- Mounts a small servo motor inside a robot's forearm. The same piece also mounts the valve block. Three per arm, 450 a year.
- Datum: motor axis; x along the forearm toward the driven pulley, z across it.
- Motor: 40 square, 0.6 kg, pilot 30 × 2.5 high, two M4 threads on a 46 circle, on one diagonal. The valve block has the same two threads.
- Forearm: two pads with M4 threads at (0, ±36).
- The motor must shift 1.5 each way along x to tension its belt, which pulls with up to 42 N besides its tension.
- Walls at z ±45.
- The forearm is closed, so the motor's heat has to leave through this mount.

One flat plate does all three jobs, since the valve block has the motor's screw pattern.

It is laser-cut from 4 mm 5052 sheet. Aluminium leads the motor's heat to the pads, and 4 mm is deeper than the 2.5 mm pilot, so the pilot doesn't stand out on the belt's side.

The hole for the pilot is 30.2 mm. The two holes on the diagonal are 4.5 mm for M4. The outer pair at z ±36 are slots, 4.5 wide, whose ends allow 1.5 mm each way along x. The whole motor slides with the plate when the belt is tensioned.

The outline is a stretched hexagon with rounded corners, 43 × 86 mm. It leaves 2 mm to the walls and at least 5.2 mm from the middle of any screw hole to the edge.

The model, in FreeCAD:

```python
"""Wrist motor plate. It is drawn flat: the z across the forearm is -y here. The motor lies under z = 0, and the belt runs above the plate."""

import math
import FreeCAD as App
import Part
from FreeCAD import Vector

M100 = {"pilot": 30, "pcd": 46, "m": 4, "screws": 2}
PLATE_T = 4
SLIDE = 1.5
WRIST_EARS = [(0, -36), (0, 36)]


def polar(r, degrees):
    return r * math.cos(math.radians(degrees)), r * math.sin(math.radians(degrees))


CLEAR = {3: 3.4, 4: 4.5, 5: 5.5}


def motor_holes(motor):
    return [polar(motor["pcd"] / 2, 45 + 360 * k / motor["screws"]) for k in range(motor["screws"])]


def plate_holes(motor):
    return [(-x, y) for x, y in motor_holes(motor)]


def rounded_plate(corners, margin):
    """An outline that keeps a margin round its corner points."""
    points = [Vector(x, y, 0) for x, y in corners]
    return Part.Face(Part.makePolygon(points + points[:1])).makeOffset2D(margin)


def slot(x, y, length, width):
    """A slot along x, with its length between the centres of its ends."""
    a, r = length / 2, width / 2
    edges = [
        Part.LineSegment(Vector(x - a, y - r, 0), Vector(x + a, y - r, 0)).toShape(),
        Part.Arc(Vector(x + a, y - r, 0), Vector(x + a + r, y, 0), Vector(x + a, y + r, 0)).toShape(),
        Part.LineSegment(Vector(x + a, y + r, 0), Vector(x - a, y + r, 0)).toShape(),
        Part.Arc(Vector(x - a, y + r, 0), Vector(x - a - r, y, 0), Vector(x - a, y - r, 0)).toShape(),
    ]
    return Part.Face(Part.Wire(edges)).extrude(Vector(0, 0, PLATE_T))


motor = M100
ears = WRIST_EARS
corners = [(0, WRIST_EARS[0][1] - SLIDE), (-16, -17), (-16, 17), (0, WRIST_EARS[1][1] + SLIDE), (16, 17), (16, -17)]

# Seen from the belt, along which the slots lie
plate = rounded_plate([(x, -z) for x, z in corners], motor["m"] + 1.5).extrude(Vector(0, 0, PLATE_T))
holes = [Part.makeCylinder(motor["pilot"] / 2 + 0.1, PLATE_T)]
holes += [Part.makeCylinder(CLEAR[motor["m"]] / 2, PLATE_T, Vector(x, y, 0)) for x, y in plate_holes(motor)]
holes += [slot(x, -z, 2 * SLIDE, CLEAR[4]) for x, z in ears]
plate = plate.cut(holes).removeSplitter()

result = plate
Part.show(result)
```
